- Main piece of a car engine flywheel; 200,000 a year. At most 9 kg, at least 0.07 kg m².
- Datum: crankshaft face z = 0, clutch toward +z; angles anticlockwise seen from the clutch.
- Crankshaft: 47 mm spigot, 8 high; 100 mm face; seven M9 bolts, heads 17 AF x 6, on 65 mm at -30° + 52°k.
- Cover: flange z = 37; on 240 mm, M7 x 1 threads at 40° + 60°k, 6 m6 dowels at 10° + 120°k; straps to z = 32, radius 115, 40 wide, at 61° + 120°k.
- Disc: lining 215/145 at z = 22; damper 110 across, to z = 18.
- Starter ring: bore 260 JS7, z 0 to 12, knocked toward +z; 285 N m; pinion reaches radius 140.5, z 15.
- Sensor: radius 143, z 21.5 to 26.5; 58 teeth, 6° pitch, two-tooth gap at 183.3°.
- Seal housing: to z = 4, 150 to 205 across.
- 720 N m without slip; 12,000 rpm without bursting; G6.3 at 5,000 rpm; -40 to 150 °C.
- Mould: one flat parting.

Bursting decides the material. At 12,000 rpm a free rim of 137 mm radius carries 7,100 × 1,257² × 0.137² = 210 MPa, and holes and gaps multiply that locally. Ductile iron can yield there; grey iron would crack. A spin test must confirm it.

The body is sand cast, then turned in two chuckings, so that friction face and rim top are cut together. The sensor gaps and strap pockets come from the mould, with 1.5° and 15° of draft. The bolt seat lies past the parting and is turned from solid. It leaves a 10 mm hub, which puts the bolt heads 2 mm below the damper.

A 9 mm recess in the back clears the seal housing and keeps mass in the rim. The ring seat is 260.25 mm, 0.25 mm over the ring's bore, and ends at a shoulder that takes the pinion's knocks.

The missing sensor teeth unbalance the wheel. A cast pad at 52° turns the heavy side into free rim beside a dowel, where the balance drillings go.

The model, in CadQuery:

```python
"""Body. Here z = 0 is the rim's top, with the clutch toward +z; the crankshaft face, the brief's z = 0, lies at z = -37."""

from math import cos, degrees, radians, sin, tan
import cadquery as cq

RIM_D, RIM_CHAMFER = 274, 1.5
POT_D, POT_CHAMFER, POT_CORNER = 224, 1.5, 1.2
FRICTION_ID, FRICTION_Z = 144, -15
WEB = [(69.5, -17.5), (62, -18), (60.5, -20), (54, -20.5)]  # radius and z of the two cast steps, clear of the disc's damper
SEAT_D, SEAT_Z, SEAT_CORNER, SEAT_CHAMFER = 102, -27, 3, 3  # under the crankshaft bolts' heads
BORE_D, BORE_CHAMFER = 47, 1  # H7 on the crankshaft's spigot
HUB_D, BACK_ID, BACK_Z = 110, 230, -37  # face for the crankshaft's end, level with the back of the rim
RECESS = [(60, -34.5), (72, -28), (108, -28)]  # cast recess for the rear seal housing
NECK_D, SHOULDER_Z, RING_SEAT_CHAMFER, TURNED_CORNER = 272, -25, 1, 0.8
PARTING_Z, MOULD_TOP_Z, CAST_CORNER, STEP_CORNER = WEB[-1][1], 4, 3, 2
SENSOR_D, SENSOR_ROOT_D, SENSOR_CHAMFER, SENSOR_BACK_Z = 284, 274.5, 2, -17
SENSOR_PLACES, SENSOR_MISSING, REFERENCE_ANGLE = 60, 2, 183.3
GAP_WIDTH, GAP_FLANK, GAP_CORNER, GAP_DRAFT = 4.5, 15, 1.2, 1.5
RELIEF_ANGLE, RELIEF_DEPTH, RELIEF_DRAFT, RELIEF_CORNER = 60, 6.5, 15, 4.5
RELIEF = [(-22.5, 90), (-22.5, 130, 10), (6, 130, 15), (33, 114, 9), (33, 90)]  # across, outward, radius
CHANNEL_OFFSET, CHANNEL_WIDTH, CHANNEL_R, CHANNEL_BLEND = 3, 17, 8, 3
COVER_PCD, DOWEL_ANGLE = 240, 10
DOWEL_ANGLES = [DOWEL_ANGLE + 120 * k for k in range(3)]
COVER_ANGLES = [DOWEL_ANGLE + 30 + 60 * k for k in range(6)]
DOWEL_MOUTH_D, DOWEL_MOUTH_DEPTH = 8, 1.5
DOWEL_HOLE_D, DOWEL_HOLE_DEPTH = 5.995, 13  # the middle of 6 M6, a light press fit
COVER_M = 7
COVER_PITCH = 1
COVER_MOUTH_D, COVER_THREAD_DEPTH, COVER_DRILL_DEPTH = 7.6, 20, 23
CRANK_PCD, CRANK_FIRST, CRANK_STEP = 65, -30, 52
CRANK_ANGLES = [CRANK_FIRST + CRANK_STEP * k for k in range(7)]
CRANK_HOLE_D = 9.5
CRANK_MOUTH_D = 10.2
BALANCE_DEEPEST = 12
BALANCE_PCD, BALANCE_D, BALANCE_FIRST, BALANCE_STEP = 248, 10, 17, 7.4
BALANCE_DEPTHS = [1.5, BALANCE_DEEPEST, BALANCE_DEEPEST]
BALANCE_ANGLES = [BALANCE_FIRST + BALANCE_STEP * k for k in range(3)]
PAD_R, PAD_ANGLE, PAD_D, PAD_HEIGHT, PAD_DRAFT = 92, 52, 27, 3, 20  # cast weight: centres a true casting's heavy side on one run of free places
DRILL_POINT = 140
RING_BORE = 260
RING_SEAT_D = RING_BORE + 0.25  # shrink fit that still grips hot and at full speed


def polar(r, angle):
    return r * cos(radians(angle)), r * sin(radians(angle))


def on_circle(d, angles):
    return [polar(d / 2, a) for a in angles]


def rounded(plane, wire, corners):
    """A closed wire on the plane with its corners (u, v, radius) made round, ready to extrude or revolve."""
    face = cq.Face.makeFromWires(wire)
    for u, v, radius in corners:
        corner = plane.toWorldCoords((u, v))
        vertex = min(face.Vertices(), key=lambda p: (p.Center() - corner).Length)
        face = face.fillet2D(radius, [vertex])
    return cq.Workplane(plane).newObject([face.outerWire()]).toPending()


def outline(plane, points):
    """A profile through points (u, v), or (u, v, radius) where the corner is round."""
    wire = cq.Wire.makePolygon([plane.toWorldCoords(p[:2]) for p in points], close=True)
    return rounded(plane, wire, [p for p in points if len(p) == 3])


def drill_point(d):
    return d / 2 / tan(radians(DRILL_POINT / 2))


def drilling(d, depth):
    """A blind hole with the drill's point, down from z = 0."""
    return (
        cq.Workplane("XZ")
        .polyline([(0, 0), (0, -depth - drill_point(d)), (d / 2, -depth), (d / 2, 0)])
        .close()
        .revolve(360, (0, 0, 0), (0, 1, 0))
        .val()
    )


def sensor_gap(missing):
    """The sand between two sensor teeth, where so many teeth are left out."""
    root, reach, spread = SENSOR_ROOT_D / 2, 12, missing * 180 / SENSOR_PLACES
    x, y = polar(root, spread + degrees(GAP_WIDTH / 2 / root))
    dx, dy = polar(reach, spread + GAP_FLANK)
    plane = cq.Plane((0, 0, MOULD_TOP_Z), (1, 0, 0), (0, 0, -1))
    wire = (
        cq.Workplane(plane)
        .moveTo(x, -y)
        .threePointArc((root, 0), (x, y))
        .lineTo(x + dx, y + dy)
        .lineTo(x + dx, -y - dy)
        .close()
        .val()
    )
    return rounded(plane, wire, [(x, -y, GAP_CORNER), (x, y, GAP_CORNER)]).extrude(MOULD_TOP_Z - PARTING_Z, taper=GAP_DRAFT)


def turned(part, angle):
    return part.rotate((0, 0, 0), (0, 0, 1), angle).val()


def sensor_gaps():
    pitch, plain = 360 / SENSOR_PLACES, sensor_gap(0)
    return [turned(sensor_gap(SENSOR_MISSING), REFERENCE_ANGLE),
            *[turned(plain, REFERENCE_ANGLE + pitch * (k + SENSOR_MISSING / 2)) for k in range(1, SENSOR_PLACES - SENSOR_MISSING)]]


def reliefs():
    """The sand of the three strap pockets and their channels."""
    lean, start = tan(radians(RELIEF_DRAFT)), 80
    half = CHANNEL_WIDTH / 2 + MOULD_TOP_Z * lean
    pocket = (
        outline(cq.Plane.named("YX", (0, 0, MOULD_TOP_Z)), RELIEF)
        .offset2D(MOULD_TOP_Z * lean, "intersection")
        .extrude(RELIEF_DEPTH + MOULD_TOP_Z, taper=RELIEF_DRAFT)
        .faces("<Z").edges().fillet(RELIEF_CORNER)
    )
    channel = outline(
        cq.Plane.named("YZ", (start, CHANNEL_OFFSET, MOULD_TOP_Z)),
        [(-half, 0), (0, -half / lean, CHANNEL_R), (half, 0)],
    ).extrude(SENSOR_D / 2 + 10 - start)
    skins = [pocket.shells().val(), channel.shells().val()]

    def is_crease(edge):
        """Where the channel's surface meets the pocket's, away from the pocket's inner end."""
        centre = edge.Center()
        if centre.x <= start + 20 or centre.z >= MOULD_TOP_Z - 1:
            return False
        middle = cq.Vertex.makeVertex(*edge.positionAt(0.5).toTuple())
        return all(skin.distance(middle) < 1e-3 for skin in skins)

    relief = pocket.union(channel).edges().filter(is_crease).fillet(CHANNEL_BLEND)
    return [turned(relief, RELIEF_ANGLE + 120 * k) for k in range(3)]


def wheel(section):
    """The wheel of that half section with all its cast features."""
    foot = (*polar(PAD_R, PAD_ANGLE), RECESS[-1][1])
    pad = cq.Workplane(cq.Plane(foot, (-1, 0, 0), (0, 0, -1))).circle(PAD_D / 2).extrude(PAD_HEIGHT, taper=PAD_DRAFT)
    return (
        outline(cq.Plane.named("XZ"), section)
        .revolve(360, (0, 0, 0), (0, 1, 0))
        .union(pad)
        .edges(cq.selectors.NearestToPointSelector(foot)).fillet(STEP_CORNER)
        .cut(cq.Compound.makeCompound(sensor_gaps()))
        .cut(cq.Compound.makeCompound(reliefs()))
    )


bore, seat, pot, rim, tip, ring = (d / 2 for d in (BORE_D, SEAT_D, POT_D, RIM_D, SENSOR_D, RING_SEAT_D))
engine_side = [
    (bore, BACK_Z + BORE_CHAMFER), (bore + BORE_CHAMFER, BACK_Z), (HUB_D / 2, BACK_Z),
    *[(r, z, CAST_CORNER) for r, z in RECESS], (BACK_ID / 2, BACK_Z),
    (ring - RING_SEAT_CHAMFER, BACK_Z), (ring, BACK_Z + RING_SEAT_CHAMFER), (ring, SHOULDER_Z, TURNED_CORNER),
    (NECK_D / 2, SHOULDER_Z), (NECK_D / 2, SENSOR_BACK_Z, TURNED_CORNER), (tip, SENSOR_BACK_Z)]
clutch_side = [
    (tip, -RIM_CHAMFER - SENSOR_CHAMFER), (tip - SENSOR_CHAMFER, -RIM_CHAMFER), (rim, -RIM_CHAMFER), (rim - RIM_CHAMFER, 0),
    (pot + POT_CHAMFER, 0), (pot, -POT_CHAMFER), (pot, FRICTION_Z, POT_CORNER), (FRICTION_ID / 2, FRICTION_Z),
    *[(r, z, STEP_CORNER) for r, z in WEB[:-1]], WEB[-1],
    (seat, WEB[-1][1] - SEAT_CHAMFER), (seat, SEAT_Z, SEAT_CORNER), (bore + BORE_CHAMFER, SEAT_Z), (bore, SEAT_Z - BORE_CHAMFER)]

cover_drilling = drilling(COVER_M - COVER_PITCH, COVER_DRILL_DEPTH)
dowel_drilling = drilling(DOWEL_HOLE_D, DOWEL_HOLE_DEPTH)
body = (
    wheel(engine_side + clutch_side)
    .copyWorkplane(cq.Workplane("XY", origin=(0, 0, SEAT_Z)))
    .pushPoints(on_circle(CRANK_PCD, CRANK_ANGLES))
    .cskHole(CRANK_HOLE_D, CRANK_MOUTH_D, 90)
    .copyWorkplane(cq.Workplane("XY"))
    .pushPoints(on_circle(COVER_PCD, COVER_ANGLES))
    .cskHole(COVER_M, COVER_MOUTH_D, 90, COVER_THREAD_DEPTH)
    .pushPoints(on_circle(COVER_PCD, COVER_ANGLES))
    .cutEach(lambda loc: cover_drilling.moved(loc), True)
    .pushPoints(on_circle(COVER_PCD, DOWEL_ANGLES))
    .hole(DOWEL_MOUTH_D, DOWEL_MOUTH_DEPTH)
    .pushPoints(on_circle(COVER_PCD, DOWEL_ANGLES))
    .cutEach(lambda loc: dowel_drilling.moved(loc), True)
)
for (x, y), depth in zip(on_circle(BALANCE_PCD, BALANCE_ANGLES), BALANCE_DEPTHS):
    body = body.cut(drilling(BALANCE_D, depth).moved(cq.Location((x, y, 0))))

result = body
```
